- This beam joins a robot's drive wheel to its front caster and rocks on a pivot between them.
- Datum: wheel axis; x rearward, y up, mm; depth outward from the gearbox's face.
- Between gearbox and wheel bearing: 62 spigot, six M5 on a 74 circle, the first at 0°. The tyre begins at depth 14.
- Pivot pin 16 at (−130, 25), loaded with up to 2,000 N. A fork's bridge joins the outer face at x −130, y 46 to 76.
- Caster pad: top at y 26, x −342 to −238; caster axis at x −290, depth 34. The caster's wheels trail this axis by 30 and swing all round it.
- Gearbox cap, 20 across and 1 proud, at (−52.9, 19.2) on the right side of the robot, (52.9, 19.2) on the left. One design serves both.
- Swing 4° each way. Frame stops: below at (−214, 4.1), above at (−220, 66.4).
- Indoor floors; 300 a year.

Of 2,000 N on the pivot, the caster takes 2,000 x 130/290 = 897 N with its wheels out to the side, 1,000 N with them trailing to the rear and 813 N to the front. A flat plate on edge suits that, so I cut the beam by laser from 10 mm S235. It leaves 4 to the tyre.

The arm is 50 high, from y 10 to 60, which brings its edges on to the stops at 4°. At its root, 173 from wheels that trail to the front, the moment is 813 x 173 = 141 N m on 4,170 mm³, or 34 MPa. Wheels out to the side stand 29 + 30 = 59 outside the plate's middle and twist it with 897 x 59 = 53 N m, or 36 MPa in shear. Together that is some 70 MPa of S235's 235, but the twist tells most on a thin plate, so I don't go thinner.

Round the pivot the plate rises to y 83, to give the fork's bridge a full seat. The arm's tip steps up to lie on the caster pad.

A window clears the gearbox cap on the right, and a notch in the hub's edge clears it on the left, each with 2 round the cap. The pivot bore is reamed after welding, in line with the fork's other side.

The part in CadQuery (millimetres):

```python
"""Bogie beam."""

from math import acos, atan2, cos, degrees, hypot, radians, sin
import cadquery as cq

CASTER_Y = 290
CASTER_H = 100
CASTER_TOP = (85, 100)
CASTER_BOLTS = (60, 80)
PLATE_T = 6
PLATE_TOP = CASTER_H + PLATE_T
WHEEL_D = 160
AXLE_Z = WHEEL_D / 2
LAST_MODULE = 1.25
LAY_TEETH = 15
LAST_TEETH = 75
LAY_ANGLE = 160
LAST_CENTRES = LAST_MODULE * (LAY_TEETH + LAST_TEETH) / 2
LAY_AT = (LAST_CENTRES * cos(radians(LAY_ANGLE)), LAST_CENTRES * sin(radians(LAY_ANGLE)))
SPIGOT_D = 62
CARTRIDGE_CIRCLE = 74
END_CAP_ROOM = 24
PIVOT_AT = (-130, 25)
PIVOT_D = 16
PIVOT_R = 17
PIVOT_Y = PIVOT_AT[0]
BOGIE_T = 10
BOGIE_HUB = 46
ARM_LOW = 10
ARM_TOP = 60
ARM_TIP = 12
BRIDGE_H = 30
BRIDGE_RISE = 21
PAD_L = CASTER_TOP[1] + 4
BEAM_WINDOW = 46
BEAM_WINDOW_AT = (-82, 22)
CLEAR = {3: 3.4, 4: 4.5, 5: 5.5, 6: 6.6, 8: 9}


def polar(radius, angle, at=(0, 0)):
    return (at[0] + radius * cos(radians(angle)), at[1] + radius * sin(radians(angle)))


def hull_of(circles):
    """The outline that wraps (x, y, r) circles, given anticlockwise."""
    ways = []
    for (x0, y0, r0), (x1, y1, r1) in zip(circles, circles[1:] + circles[:1]):
        ways.append(degrees(atan2(y1 - y0, x1 - x0) - acos((r0 - r1) / hypot(x1 - x0, y1 - y0))))
    outline = cq.Workplane("XY")
    for k, (x, y, r) in enumerate(circles):
        come, go = ways[k - 1], ways[k]
        wrap = (go - come) % 360
        start, middle, end = [polar(r, come + wrap * f, (x, y)) for f in (0, 0.5, 1)]
        outline = outline.moveTo(*start) if k == 0 else outline.lineTo(*start)
        outline = outline.threePointArc(middle, end)
    return outline.close()


def make_bogie_beam():
    """Clamped between gear housing and bearing cartridge. Its window clears the right layshaft's end, and a notch in its hub the left one's."""
    step, tip, pad = PAD_L / 2 - CASTER_Y, -CASTER_Y - CASTER_BOLTS[1] / 2, PLATE_TOP - AXLE_Z
    arm = (
        cq.Workplane("XY")
        .polyline([(PIVOT_Y, ARM_TOP), (step, ARM_TOP), (tip, pad + ARM_TIP), (tip, pad), (step, pad), (step, ARM_LOW), (PIVOT_Y, ARM_LOW)])
        .close()
        .extrude(BOGIE_T)
    )
    window = hull_of([(*BEAM_WINDOW_AT, BEAM_WINDOW / 2), (*LAY_AT, END_CAP_ROOM / 2)]).extrude(BOGIE_T)
    return (
        hull_of([(0, 0, BOGIE_HUB), (PIVOT_Y, PIVOT_AT[1] + BRIDGE_RISE + BRIDGE_H - 10, PIVOT_R), (*PIVOT_AT, PIVOT_R)])
        .extrude(BOGIE_T)
        .union(arm)
        .cut(window)
        .faces(">Z")
        .workplane(origin=(0, 0, BOGIE_T))
        .hole(SPIGOT_D + 0.4)
        .polarArray(CARTRIDGE_CIRCLE / 2, 0, 360, 6)
        .hole(CLEAR[5])
        .pushPoints([PIVOT_AT])
        .hole(PIVOT_D)
        .pushPoints([(-LAY_AT[0], LAY_AT[1])])
        .hole(END_CAP_ROOM)
    )


result = make_bogie_beam()
```
